**Anchor for a tilt rod.** The datum is the centre of the rod's pin; y points rearward and z up.

- The pin is 20 mm and must slide in closely. On one side of the anchor sits the rod's spherical bearing, with its middle 8 mm off the anchor's face; on the other, a 34 mm washer.
- The anchor is welded under a flat steel foot. The foot's underside is at z 63 and runs from y −137.5 to y −1.5. On the rod's side the foot's edge is flush with the anchor's face, and the rod, 12 mm thick, swings past 2 mm off both.
- The rod's force reverses as the head tilts: 4 kN in service, 10 kN if the head jams. Its direction swings between about 30° and 115°, measured from y toward z.
- The pin's position relative to the foot governs the tilt angle, so it must be true after welding.

One per machine, 60 machines a year, indoors.

The pin lies just behind the foot's rear edge, so the lug is a plate that reaches down and back from a long weld to a small eye. Its top edge is 128 mm long and stops 4 mm short of the foot at both ends, so that the weld can return round them.

Thickness comes from the rod running beside the plate. With 15 mm of S355, the rod's middle is 15.5 mm from the plate's: 10 kN × 15.5 mm = 155 N m sideways. Over some 60 mm of width near the eye that is about 70 MPa.

The weld needs both sides of the plate. On the rod's side there is no room for a fillet, and a square top edge would leave only the far side to weld. A fillet of 5 mm throat on the far side alone, its short returns aside, would be bent about its root, which lies 15 + 8 = 23 mm from the rod's middle: 10 kN × 23 mm / (128 × 5² / 6 mm³) = about 430 MPa in a jam, and about 173 MPa, reversing, in service. So the top edge has a bevel of 8 mm × 45° along the rod's side, to be welded full and ground flush, besides the fillet on the far side. The two welds, some 11 mm apart, take the sideways moment as pull and push: in a jam 10 kN × 23 / 11 = 21 kN on the bevel's 128 × 8 mm, about 20 MPa, and 10 kN × 12 / 11 = 11 kN on the fillet's 128 × 5 mm, about 17 MPa. The pin also lies 94 mm from the middle of the weld's length, which adds up to 10 kN × 94 mm / (13 × 128² / 6 mm³) = about 26 MPa. Together that stays under 50 MPa in a jam, and under 20 MPa in service.

Behind and below the 20 mm hole, 14 mm of steel remain, enough for the washer to seat fully. Two radii of 40 mm ease the lower edge as it rises toward the front; a 10 mm corner then turns it into the front edge, which runs straight up to the weld. The outline is laser-cut and the bevel milled; the hole is reamed after welding, when the plate has stopped moving.

CAD program (build123d, mm):

```python
"""Head lug. The rod's pin is the origin; x and y are the machine's y and z."""

from build123d import *

TILT_Y, TILT_Z = -492, 1216  # the virtual tilt axis
BEAM_S = 260
BEAM_T = 60
TURN_BOX = (-147, 100, -98, 164, 155)  # left, right, below and above the axis, depth
HEAD_LUG_Y, HEAD_LUG_Z = -25, 1040
LUG_FOOT = (70, 136, 15)
LEVER_T = 15
LUG_BEVEL = 8  # at 45 degrees, for the flush weld on the rod's side
ROD_BEARING = (20, 35, 16, 12)  # GE 20 ES
BEAM_BACK_S = BEAM_S + BEAM_T
LOW = (Align.CENTER, Align.CENTER, Align.MIN)
CUT = Mode.SUBTRACT


def rounds(d, z0, z1, at=((0, 0),), plane=Plane.XY, mode=Mode.ADD):
    with Locations(*[plane.location * Pos(x, y, min(z0, z1)) for x, y in at]):
        Cylinder(d / 2, abs(z1 - z0), align=LOW, mode=mode)


def holes(d, z0, z1, at=((0, 0),), plane=Plane.XY):
    rounds(d, z0, z1, at, plane, CUT)


def outline(points, plane=Plane.XY, radii=None):
    """A polygon; radii gives the radius of the corners that are round, by their number."""
    with BuildSketch() as sketch:
        Polygon(*points, align=None)
        for k, r in (radii or {}).items():
            fillet(sketch.vertices().sort_by_distance((*points[k], 0))[0], r)
    face = sketch.sketch.face()
    return plane * (face if face.normal_at().Z > 0 else -face)


LUG_FOOT_Y = TILT_Y + BEAM_BACK_S + TURN_BOX[4] / 2
LUG_FOOT_Z = TILT_Z + TURN_BOX[2] - LUG_FOOT[2]

front, back, top = LUG_FOOT_Y - LUG_FOOT[1] / 2 + 4 - HEAD_LUG_Y, LUG_FOOT_Y + LUG_FOOT[1] / 2 - 4 - HEAD_LUG_Y, LUG_FOOT_Z - HEAD_LUG_Z
with BuildPart() as part:
    extrude(outline([(front, top), (front, 20), (-72, -4), (-8, -24), (24, -24), (24, 14), (back, top - 8), (back, top)], radii={1: 10, 2: 40, 3: 40, 4: 22, 5: 20}), LEVER_T)
    extrude(outline([(top - LUG_BEVEL, LEVER_T), (top, LEVER_T - LUG_BEVEL), (top, LEVER_T)], Plane.YZ), LUG_FOOT[1], both=True, mode=CUT)
    holes(ROD_BEARING[0], 0, LEVER_T)

result = part.part
```
